This rib shapes a drone's outer wing near its root and passes about 40 N of lift, at 3 g, from the skins to the spar. All places are measured aft from the leading edge at the rib.

The spar, a 34 mm tube, passes 164 mm aft and 9.5 mm above the chord plane, swept back 5° from square to the rib. It must be able to slide, as the skins grow in the sun. There the skins' inner faces are 41.7 mm apart. Each skin has a 3 mm foam lining, which may be cut away locally. A seam tape fills the first 12 mm behind the leading edge, and a rear spar stands 322 mm aft.

Five webs, 4 mm thick, cross at 96, 138, 190, 231 and 275 mm and come in from above. Small leads must pass along the wing. Two ribs go into each aircraft, 60 a year.

With 40 N on a 34 mm tube the bearing pressure in a 3 mm sheet is only 0.4 MPa. Birch plywood is light, glues well to the foam and can be laser-cut straight from the outline.

The spar nearly fills the wing. If the rib stopped at the linings, practically no wood would remain under the hole. So over 44 mm round the spar it reaches through the linings to the skins, which leaves about 3 mm below the tube and 4 mm above. The hole is 34.6 mm, unglued, so that the tube slides; at its slant of 5° it needs 34.4 mm in a 3 mm sheet.

The rib begins 13 mm behind the leading edge, clear of the tape, and ends just ahead of the rear spar. Slots 4.7 mm wide, open at the top and cut just past the middle, take the five webs.

Every bay except the spar's has a window with a rim of about 4 mm above and below. The five windows save weight and let the leads through.

The model, in build123d:

```python
"""Wing rib C. x runs aft and y up from the chord plane; the leading edge at the rib lies at x = -43.7."""

import math
from bisect import bisect
from itertools import accumulate
from build123d import *

WING_ROWS = [
    (50, -288, 410, 0, 0.18, 0.92), (100, -275, 410, 0, 0.36, 0.88), (125, -249, 406, 0, 0.46, 0.88), (155, -219, 402, 0, 0.55, 0.89),
    (240, -168, 393, 0, 0.75, 0.94), (340, -138, 385, 0, 0.9, 0.98), (480, -111, 376, 0, 1, 1), (655, -81, 365, 0, 1, 1),
    (760, -62, 358, 0, 1, 1), (1000, -18, 358, 0, 1, 1), (1400, 56, 358, 0, 1, 1), (1750, 123, 358, 0, 1, 1), (1900, 151, 358, 0, 1, 1),
    (2020, 192, 369, 17, 1, 1), (2120, 248, 388, 38, 1, 1), (2200, 312, 410, 64, 1, 1), (2246, 364, 430, 87, 1, 1), (2266, 414, 441, 100, 1, 1)]
WING_FOIL = {1: (0.205, 0.205, 0.205), -1: (0.14, 0.045, 0.02)}  # upper and lower surface: weights at nose, middle and tail
WING_EDGE, WING_SKINS = 0.5, {1: 0.6, -1: 0.5}
JOINT_S = 655
OUTWARD = Rot(0, 90, 0)
PLY = 3
UNDER_SKIN = 0.05  # what is bonded inside a formed skin lies this far under it
TAPE_W, TAPE_T = 25, 0.25  # glass tape laid in epoxy behind the seam of two skins
LINER_T = 3  # rigid foam under the wing's skins keeps them from buckling
UNDER_LINER = UNDER_SKIN + LINER_T + 0.1  # where ribs and webs end
SPAR_Y, SPAR_H, SPAR_SWEEP, SPAR_FALL = 45, 12.5, 5, 0.2
CARRY_D = 38.1
JOINER_D = 34
JOINER_S = 435
JOINER_L = 455
OUTER_D = 22
OUTER_S = 690
OUTER_L = 860
TIP_SPAR_D = 12
RIB_SS, RIB_RIM, RIB_SADDLE_W = (300, 470, 860, 1090, 1380, 1640), 4, 44  # round the spar a rib reaches through the liners to the skins
WEB_T, REAR_SPAR_T = 4, 2  # foam webs tie the two skins together; the rear spars are of the skins' own plastic, and grow with them
INNER_WEBS = {letter: ((170, root), (605, end)) for letter, root, end in zip("ABCDEFG", (-72, -17, 31, 89, 137, 192, 256), (-28, 24, 69, 127, 173, 225, 280))}  # ends as (s, y)
OUTER_WEBS = {letter: ((705, root), end) for letter, root, end in zip("ABCDE", (36, 81, 133, 178, 226), ((1395, 110), (1655, 164), (1655, 216), (1395, 222), (1105, 240)))}
SPAR = Pos(0, SPAR_Y, SPAR_H) * Rot(0, 0, SPAR_SWEEP) * Rot(0, SPAR_FALL, 0)
BRACKET_REACH = 12
AILERON_Y = 292


def row_at(rows, at):
    """The row at any place, on curves that pass through the given rows and never overshoot them."""
    rates = [[(v - u) / (b[0] - a[0]) for u, v in zip(a, b)] for a, b in zip(rows, rows[1:])]
    slopes = [rates[0], *([2 * p * q / (p + q) if p * q > 0 else 0 for p, q in zip(a, b)] for a, b in zip(rates, rates[1:])), rates[-1]]
    k = min(max(bisect([r[0] for r in rows], at) - 1, 0), len(rows) - 2)
    h = rows[k + 1][0] - rows[k][0]
    t = (at - rows[k][0]) / h
    return [(1 + 2 * t) * (1 - t) ** 2 * a + t * (1 - t) ** 2 * h * p + t * t * (3 - 2 * t) * b + t * t * (t - 1) * h * q
            for a, b, p, q in zip(rows[k], rows[k + 1], slopes[k], slopes[k + 1])]


def stations(rows, start, end, step):
    """Places for a loft's sections, closer together where the sizes change quickly."""
    fine = [row_at(rows, start + (end - start) * k / 200) for k in range(201)]
    run = [0, *accumulate(math.hypot((b[0] - a[0]) / 4, max(abs(v - u) for u, v in zip(a[1:4], b[1:4]))) for a, b in zip(fine, fine[1:]))]
    count = max(round(run[-1] / step), 1)
    ends = (0.2, 0.55, 1.5) if count > 3 else ()  # more of them at each end keep the loft from waving there
    marks = [(bisect(run, s := run[-1] * k / count) - 1, s) for k in sorted([*range(1, count), *ends, *(count - k for k in ends)])]
    return [start, *(fine[i][0] + (end - start) / 200 * (s - run[i]) / (run[i + 1] - run[i]) for i, s in marks), end]


def curve(points):
    return Edge.make_spline([Vector(p) for p in points], parameters=list(range(len(points))))


def outline(*runs):
    """A closed wire: a spline through each run of points, and a line across each gap between two runs."""
    edges = []
    for run, following in zip(runs, (*runs[1:], runs[0])):
        edges += [curve(run)] if len(run) > 1 else []
        if (Vector(run[-1]) - Vector(following[0])).length > 1e-6:
            edges.append(Edge.make_line(run[-1], following[0]))
    return Wire(edges)


class Foil:
    """A lifting surface. Its sections are drawn as (y, height over the chord) and set in space by place(s, y, height)."""

    def __init__(self, rows, weights, edge, skins, place, inside=False):
        """edge: half the trailing edge's thickness; skins: the wall on each side; inside: insets count from the skins' inner faces."""
        self.rows, self.weights, self.edge, self.skins, self.place, self.inside = rows, weights, edge, skins, place, inside

    def edges(self, s):
        return row_at(self.rows, s)[1:3]

    def height(self, s, y, side, inset=0.0):
        """Of the upper (1) or lower (-1) surface, or of a surface that lies inset under it."""
        if inset:
            inset += self.skins[side] if self.inside else 0
            return self.height(s, y, side) - side * inset * math.hypot(1, (self.height(s, y + 0.05, side) - self.height(s, y - 0.05, side)) * 10)
        _, lead, trail, rise, nose, full = row_at(self.rows, s)
        u, (a, b, c) = max((y - lead) / (trail - lead), 0), self.weights[side]
        weight = a * (nose if side > 0 else full) * (1 - u) ** 2 + full * (2 * b * u * (1 - u) + c * u * u)
        return rise + side * ((trail - lead) * math.sqrt(u) * (1 - u) * weight + self.edge * u)

    def run(self, s, side, inset=0.0, front=None, back=None):
        lead, trail = self.edges(s)
        v0, v1 = math.sqrt(2.4 * inset if front is None else front), math.sqrt((trail if back is None else back) - lead)
        return [(y := lead + (v0 + (v1 - v0) * k / 14) ** 2, self.height(s, y, side, inset)) for k in range(15)]

    def closes(self, s, inset):
        """Where the room under a wall has narrowed to 1.5 mm, ahead of the trailing edge."""
        lead, trail = self.edges(s)
        wide, narrow = lead + 0.4 * (trail - lead), trail
        for _ in range(24):
            y = (wide + narrow) / 2
            wide, narrow = (y, narrow) if self.height(s, y, 1, inset) - self.height(s, y, -1, inset) > 1.5 else (wide, y)
        return wide

    def section(self, s, inset=0.0, front=None, back=None):
        back = self.closes(s, inset) if inset and back is None else back
        return outline(*([self.place(s, *p) for p in self.run(s, side, inset, front, back)[::side]] for side in (1, -1)))

    def solid(self, s0, s1, inset=0.0, front=None, back=None, step=16):
        """The whole surface between two stations, or the room that a wall leaves in it: from front behind the leading edge to y = back."""
        return Solid.make_loft([self.section(s, inset, front, back) for s in stations(self.rows, s0, s1, step)])

    def middle(self, s, y):
        return (self.height(s, y, 1) + self.height(s, y, -1)) / 2

    def lining(self, s, side, wall):
        """Points of a skin's inner face, from the leading edge aft."""
        outer, sweep = self.run(s, side), self.edges(s + 0.5)[0] - self.edges(s - 0.5)[0]
        inner = [(outer[0][0] + wall * math.hypot(1, sweep), 0)]
        for y, h in outer[1:-1]:
            slope = abs(self.height(s, y + 0.05, side) - h) * 20 * (y < outer[8][0])
            inner.append((y + wall * math.hypot(1, sweep) * slope / math.hypot(1, slope), h - side * wall / math.hypot(1, slope)))
        return [self.place(s, *p) for p in (*inner, (outer[-1][0], 0))]

    def skin(self, s0, s1, side):
        """The upper or lower skin, whose rim lies in the chord plane."""
        return Solid.make_loft([outline([self.place(s, *p) for p in self.run(s, side)], self.lining(s, side, self.skins[side])[::-1]) for s in stations(self.rows, s0, s1, 16)])

    def liner(self, s0, s1, side, front, back=None):
        """The foam under a skin: from front behind the leading edge to y = back, or else scarfed into the trailing edge."""
        def section(s):
            end, tip = back or self.closes(s, UNDER_SKIN + LINER_T), self.edges(s)[1] - 6
            outer, inner = ([self.place(s, *p) for p in self.run(s, side, inset, front, end)] for inset in (UNDER_SKIN, UNDER_SKIN + LINER_T))
            return outline(outer, *([] if back else [[self.place(s, tip, self.middle(s, tip) + side * 0.1)]]), inner[::-1])

        return Solid.make_loft([section(s) for s in stations(self.rows, s0, s1, 16)])

    def tape(self, s0, s1):
        """The strip that lies round the inside of the leading edge, on both skins."""
        def across(s, depth):
            upper, lower = (curve(self.lining(s, side, self.skins[side] + depth)) for side in (1, -1))
            along = lambda face, steps: [face.position_at(TAPE_W / 8 * k / face.length) for k in steps]
            return along(upper, (4, 3, 2, 1, 0)) + along(lower, (1, 2, 3, 4))

        return Solid.make_loft([outline(across(s, 0.1), across(s, 0.1 + TAPE_T)[::-1]) for s in stations(self.rows, s0, s1, 16)])


wing, wing_inside = (Foil(WING_ROWS, WING_FOIL, WING_EDGE, WING_SKINS, lambda s, y, h: (s, y, h), inside) for inside in (False, True))


def on_spar(s, behind=0.0, up=0.0):
    """A place on the spar's line, or beside it, in the wing's frame; z points out along the spar."""
    sweep = math.radians(SPAR_SWEEP)
    return SPAR * Pos(s / math.cos(sweep) + behind * math.tan(sweep), behind, up) * OUTWARD


REAR_SPAR_Y = AILERON_Y - BRACKET_REACH  # its aft face
RIB_NOSE, LINER_BACK = 13, REAR_SPAR_Y - REAR_SPAR_T - 0.2  # ribs and liners begin behind the seam's tape, and in the outer wing end at the rear spar


def web_y(web, s):
    (s0, y0), (s1, y1) = web
    return y0 + (y1 - y0) * (s - s0) / (s1 - s0)


def spar_in_rib(s):
    return on_spar(s - PLY / 2).position


def wing_profile(s, inset, front, back):
    """The room under the skins: x aft, y up."""
    return Face(outline(*(wing_inside.run(s, side, inset, front, back)[::side] for side in (1, -1))))


def wing_rib(s):
    """A plain rib, drawn at its outboard face: x aft, y up. It is notched from above for the webs, which part it into bays; each has a window, but for the spar's."""
    spar, bore = spar_in_rib(s), CARRY_D if s < JOINT_S else JOINER_D if s < JOINER_S + JOINER_L else OUTER_D if s < OUTER_S + OUTER_L else TIP_SPAR_D
    lead, back = wing.edges(s)[0], wing_inside.closes(s, UNDER_LINER + 2) if s < JOINT_S else LINER_BACK
    webs = [web_y(web, s - PLY / 2) for web in (*INNER_WEBS.values(), *OUTER_WEBS.values()) if web[0][0] < s < web[1][0]]
    bays = [lead + RIB_NOSE, *webs, min(back, wing_inside.closes(s, UNDER_LINER + RIB_RIM))]
    reach = lambda y: max(wing_inside.height(s, y, 1, UNDER_LINER + RIB_RIM + 2) - wing.middle(s, y), 0.25)
    with BuildPart() as rib:
        with BuildSketch():
            add(wing_profile(s, UNDER_SKIN, RIB_NOSE, back))
            with Locations((spar.Y, 0)):
                Rectangle(RIB_SADDLE_W, 100, mode=Mode.INTERSECT)
            add(wing_profile(s, UNDER_LINER, RIB_NOSE, back))
            with Locations((spar.Y, spar.Z)):
                Circle(bore / 2 + 0.3, mode=Mode.SUBTRACT)
            with Locations(*[(y, wing.middle(s, y) - 0.2) for y in webs]):
                Rectangle(WEB_T + 0.7, 40, align=(Align.CENTER, Align.MIN), mode=Mode.SUBTRACT)
            for front, rear in zip(bays, bays[1:]):
                if not front < spar.Y < rear:
                    with BuildSketch(mode=Mode.SUBTRACT):
                        Polygon(*[(y, wing.middle(s, y) + side * reach(y)) for side in (-1, 1) for y in (front + 9, rear - 9)[::-side]], align=None)
                        offset(amount=2)
        extrude(amount=PLY)
    return rib.part


def xyz(v):
    return [round(c, 4) for c in v]


def lead(d, finish, body, corners):
    """A cable through corners, each rounded to a little over three diameters."""
    corners = [Vector(c) for c in corners]
    ways = [(b - a).normalized() for a, b in zip(corners, corners[1:])]
    through = [(corners[0], ways[0])]
    for corner, before, after in zip(corners[1:], ways, ways[1:]):
        back = max(3.2 * d * math.tan(math.radians(before.get_angle(after) / 2)), d)
        through += [(corner - before * back, before), (corner + after * back, after)]
    return {"d": d, "finish": f"{finish} rubber", "through": [[body, xyz(p), xyz(v)] for p, v in (*through, (corners[-1], ways[-1]))]}


result = wing_rib(RIB_SS[2])
```
